The ferrule joins a data cable's braid to the connector's screen tube and carries the cable pull, 80 N, into the housing.

Zero is the rear end of the screen tube; plus is towards the cable. The tube is 0.25 mm sheet, an oval of 5.8 × 3.8 mm outside and 5.3 × 3.3 mm inside. An insulator ends inside it at −1.7 mm and rests on your part. At −0.8 mm a 1 mm ball dents both narrow sides of the tube 0.25 mm inwards.

A housing finger, 4 mm wide, catches behind you at +0.9 mm, 0.55 mm inside the tube's outline, and clears a 3.4 mm circle. The housing's polarity keyway, on one side, is 1.8 mm wide and reaches 3.55 mm from the axis, with its stop at −0.1 mm.

The cable's foil is 2.6 mm across, its braid 0.15 mm thick. From +3.2 to +6.6 mm a sleeve is crimped over the braid to a 3.5 mm bore. Up to 105 °C; 2,000,000 a year.

One seamless piece keeps the screen closed and has no joint in the load path. It is cold-formed from brass wire, pierced and tinned.

The plug is 1.7 mm long and 0.02 mm larger per side than the tube's bore, so it is tight all round. Two drilled pockets, 1.2 mm wide and 0.5 mm deep, take the dents; the press then forms only the sheet.

The head, 0.8 mm long, is flush with the tube and gives the finger its face. On one side it has a key 1.6 mm wide and 0.55 mm high, which sets the polarity and stops the terminal at home. Its flanks are broached.

The stem is 3.3 mm outside with a 2.8 mm bore, 0.1 mm clear of the foil all round. Under the 3.5 mm crimp it leaves 0.1 mm for the braid, which is flattened by a third into a knurl. A smooth stem would give the braid less hold against the 80 N. So the stem has a diamond knurl from +3.2 to +6.3 mm, 0.05 mm deep with its crests at 3.3 mm, rolled over a mandrel in the bore; 0.2 mm of wall stays under it. The stem keeps the crimp off the pair inside.

The model, in FreeCAD:

```python
"""Ferrule.

x runs along the axis towards the cable. The brief's zero, the rear end of the screen tube (here called the outer contact), is at x = 20.4.
"""

from math import radians, sqrt, tan
import FreeCAD as App
import Part
from FreeCAD import Vector

BREAK_R = 0.1
EDGE_R = 0.2
SOFT_R = 0.3
PITCH = 2.0  # of the pins, and of the centres of every oval
LOCK_X = 21.3
SLIDE = 0.1
SHELL_R = 1.9
SHELL_T = 0.25
SHELL_BORE = SHELL_R - SHELL_T
PLUG_X, HEAD_X, HEAD_END, PLUG_FIT = 18.7, 20.4, LOCK_X - SLIDE, 0.02
PLUG_Y = PITCH / 2 + SHELL_BORE + PLUG_FIT
DENT_X = 19.6
PIT_D, PIT_DEPTH, DRILL_POINT = 1.2, 0.15, 118  # the plug's pockets for the dents
STEM_D, STEM_BORE, STEM_END, POLE_W, POLE_R = 3.3, 2.8, 27.0, 1.6, 3.45
CRIMP_X = 23.6  # where the crimp on the braid begins, and the knurl under it
KNURL_DEPTH, KNURL_W, KNURL_ROWS, KNURL_ROUND = 0.05, 0.44, 9, 17  # its pits: depth, width across corners, rows, pits in a row

ORIGIN = Vector(0, 0, 0)
X_AXIS = Vector(1, 0, 0)
Y_AXIS = Vector(0, 1, 0)


def oval(x, radius, length):
    y = PITCH / 2
    wire = Part.Wire([
        Part.LineSegment(Vector(x, -y, -radius), Vector(x, y, -radius)).toShape(),
        Part.Arc(Vector(x, y, -radius), Vector(x, y + radius, 0), Vector(x, y, radius)).toShape(),
        Part.LineSegment(Vector(x, y, radius), Vector(x, -y, radius)).toShape(),
        Part.Arc(Vector(x, -y, radius), Vector(x, -y - radius, 0), Vector(x, -y, -radius)).toShape(),
    ])
    return Part.Face(wire).extrude(X_AXIS * length)


def edges_along_x(shape, y_min, y_max):
    """The edges parallel to x that lie between y_min and y_max."""
    return [
        edge
        for edge in shape.Edges
        if edge.BoundBox.YLength < 1e-3
        and edge.BoundBox.ZLength < 1e-3
        and y_min < edge.CenterOfMass.y < y_max
    ]


def pole_key():
    """The ferrule's polarity key, on the +y side."""
    corner = sqrt(POLE_R**2 - (POLE_W / 2) ** 2)
    sides = Part.makePolygon([
        Vector(HEAD_X, corner, POLE_W / 2),
        Vector(HEAD_X, 0, POLE_W / 2),
        Vector(HEAD_X, 0, -POLE_W / 2),
        Vector(HEAD_X, corner, -POLE_W / 2),
    ])
    top = Part.Arc(
        Vector(HEAD_X, corner, -POLE_W / 2),
        Vector(HEAD_X, POLE_R, 0),
        Vector(HEAD_X, corner, POLE_W / 2),
    ).toShape()
    key = Part.Face(Part.Wire(sides.Edges + [top])).extrude(X_AXIS * (HEAD_END - HEAD_X))
    return key.makeFillet(EDGE_R, edges_along_x(key, PITCH, POLE_R))


def ferrule_head():
    """The ferrule's head: flush with the outer contact, but for a low key at one side, away from the lock, that sets the polarity."""
    head = oval(HEAD_X, SHELL_R, HEAD_END - HEAD_X).fuse(pole_key()).removeSplitter()
    return head.makeFillet(EDGE_R, edges_along_x(head, PITCH, PITCH / 2 + SHELL_R))


plug = oval(PLUG_X, SHELL_BORE + PLUG_FIT, HEAD_X - PLUG_X)
plug_end = min(plug.Faces, key=lambda face: face.CenterOfMass.x)
plug = plug.makeChamfer(BREAK_R, plug_end.Edges)

# Two drilled pockets take the outer contact's dents, so that only its sheet is formed
pit_floor = PLUG_Y - PIT_DEPTH
pit_profile = Part.makePolygon([
    Vector(DENT_X, PLUG_Y + PIT_DEPTH, 0),
    Vector(DENT_X + PIT_D / 2, PLUG_Y + PIT_DEPTH, 0),
    Vector(DENT_X + PIT_D / 2, pit_floor, 0),
    Vector(DENT_X, pit_floor - PIT_D / 2 / tan(radians(DRILL_POINT / 2)), 0),
    Vector(DENT_X, PLUG_Y + PIT_DEPTH, 0),
])
pit = Part.Face(pit_profile).revolve(Vector(DENT_X, 0, 0), Y_AXIS, 360)
pits = [pit, pit.mirror(ORIGIN, Y_AXIS)]

stem_profile = Part.makePolygon([
    Vector(HEAD_END, 0, 0),
    Vector(HEAD_END, STEM_D / 2, 0),
    Vector(STEM_END - SOFT_R, STEM_D / 2, 0),
    Vector(STEM_END, STEM_D / 2 - BREAK_R, 0),
    Vector(STEM_END, 0, 0),
    Vector(HEAD_END, 0, 0),
])
stem = Part.Face(stem_profile).revolve(ORIGIN, X_AXIS, 360)

bore = Part.makeCylinder(STEM_BORE / 2, 2 * STEM_END, ORIGIN, X_AXIS)


def diamond(width, z):
    """A square outline at height z, its corners on the x and y axes."""
    r = width / 2
    return Part.makePolygon([
        Vector(r, 0, z),
        Vector(0, r, z),
        Vector(-r, 0, z),
        Vector(0, -r, z),
        Vector(r, 0, z),
    ])


# Diamond knurl for the braid: staggered rows of pits, with crossed ridges between them
row_pitch = (STEM_END - SOFT_R - CRIMP_X) / (KNURL_ROWS + 1)
knurl_flare = 2 * sqrt(2) * KNURL_DEPTH  # flanks at 45 degrees
knurl_pit = Part.makeLoft(
    [
        diamond(KNURL_W - knurl_flare, STEM_D / 2 - KNURL_DEPTH),
        diamond(KNURL_W + knurl_flare, STEM_D / 2 + KNURL_DEPTH),
    ],
    True,  # solid
    True,  # ruled
)
knurl = [
    knurl_pit.rotated(ORIGIN, X_AXIS, (k + (row % 2) / 2) * 360 / KNURL_ROUND)
    .translated(Vector(CRIMP_X + (row + 1) * row_pitch, 0, 0))
    for row in range(KNURL_ROWS)
    for k in range(KNURL_ROUND)
]

body = plug.cut(pits).fuse(ferrule_head()).fuse(stem).cut(bore).removeSplitter()
result = body.cut(knurl)
Part.show(result)
```
